The laptop lies on this part. Laptops are up to 400 by 275 mm and 4 kg, and a 6 kg one must do no damage. Their underside needs air. Slopes run from 2 to 62 degrees.

Datum: the centre of the underside. Two brackets of 15 mm MDF hold the tray from below, centred 39.7 mm either side, each touching it from 91 mm ahead of the centre to 17 mm behind. Two pegs, 13 mm in diameter, stand on top near the front edge, 60 mm either side and 120 mm ahead; each is tapped M4 from below and takes up to 34 N from the laptop. Nothing may stand proud of the top where the laptop lies. The tray is the largest piece of a stand that people carry about, so save weight. We make 3,000 a year, painted black.

A laptop is stiff, so the tray need not reach its edges. It is 268 mm deep and about 309 mm at its widest, and a 17-inch laptop overhangs at the sides. The waist narrows to about 225 mm, which takes out more board.

Two dog-leg slots, 18 mm wide, let air to the underside. They end 37 mm short of the front and rear edges, and those bridges carry the outer parts. With 30 N on one side, 60 mm out, the bridges see about 1.8 MPa in 9 mm MDF.

Four wood screws go down into the brackets, countersunk so that their heads sit 0.5 mm below the top. The pegs' M4 screws come up from countersinks in the underside. The tray is routed from sheet, and its edges are eased by 1 mm on both faces for the hands that lift it.

The model, in CadQuery:

```python
"""Tray."""

import cadquery as cq

EASE = 1  # radius on the tray's edges
WASHER_T = 1
END_PLAY = 0.7  # between the brackets lie a rack, an arm on each side of it and washers; this play is left on each side for the sheets' tolerance, glue lines and paint
CLEARANCE = 4.5
COUNTERSINK = 9
TILT_RACK_T = 25
ARM_T = 18
LUG_T = 15
ARM_X = TILT_RACK_T / 2 + ARM_T / 2
ARM_FACE = ARM_X + ARM_T / 2
LUG_FACE = ARM_FACE + WASHER_T + END_PLAY
LUG_X = LUG_FACE + LUG_T / 2
TRAY_T = 9
TRAY_D = 268
TRAY_SIDE = [(143, TRAY_D / 2, 18), (156, 61, 22), (95, 0, 42)]
VENT_W, VENT_END, VENT_KNEE, VENT_R = 18, (97, 88), (68, 57), 16
BRACKET_AT, BRACKET_PITCH = -37, 62
PEG_X = 60
PEG_Y = -120
PEG_SCREW_HEAD = 9
BRACKET_SCREWS = [BRACKET_AT + s * BRACKET_PITCH / 2 for s in (-1, 1)]
TRAY_SCREWS = [(s * LUG_X, y) for s in (-1, 1) for y in BRACKET_SCREWS]
PEGS = [(s * PEG_X, PEG_Y) for s in (-1, 1)]


def rounded(corners):
    """A closed outline through corners (x, y, radius)."""
    outline = cq.Sketch().polygon([corner[:2] for corner in corners + corners[:1]])
    for x, y, radius in corners:
        corner = cq.selectors.NearestToPointSelector((x, y, 0))
        outline = outline.reset().vertices(corner).fillet(radius)
    return outline.reset()


side = TRAY_SIDE + [(x, -y, r) for x, y, r in TRAY_SIDE[-2::-1]]
outline = rounded(side + [(-x, -y, r) for x, y, r in side])

vent_path = cq.Wire.makePolygon(
    [cq.Vector(x, y, 0) for x, y in (VENT_END, VENT_KNEE)]
    + [cq.Vector(x, -y, 0) for x, y in (VENT_KNEE, VENT_END)]
).fillet(VENT_R)
vent = (
    cq.Workplane("XY")
    .newObject(vent_path.offset2D(VENT_W / 2))
    .toPending()
    .extrude(TRAY_T)
)

tray = (
    cq.Workplane("XY")
    .placeSketch(outline)
    .extrude(TRAY_T)
    .cut(vent)
    .cut(vent.mirror("YZ"))
)
tray = tray.faces("|Z").edges().fillet(EASE)
tray = (
    tray.copyWorkplane(cq.Workplane("XY", origin=(0, 0, TRAY_T)))
    .pushPoints(TRAY_SCREWS)
    .cskHole(CLEARANCE, COUNTERSINK, 90)
)
underneath = cq.Plane(origin=(0, 0, 0), xDir=(1, 0, 0), normal=(0, 0, -1))
tray = (
    tray.copyWorkplane(cq.Workplane(underneath))
    .pushPoints([(x, -y) for x, y in PEGS])
    .cskHole(CLEARANCE, PEG_SCREW_HEAD, 90)
)

result = tray
```
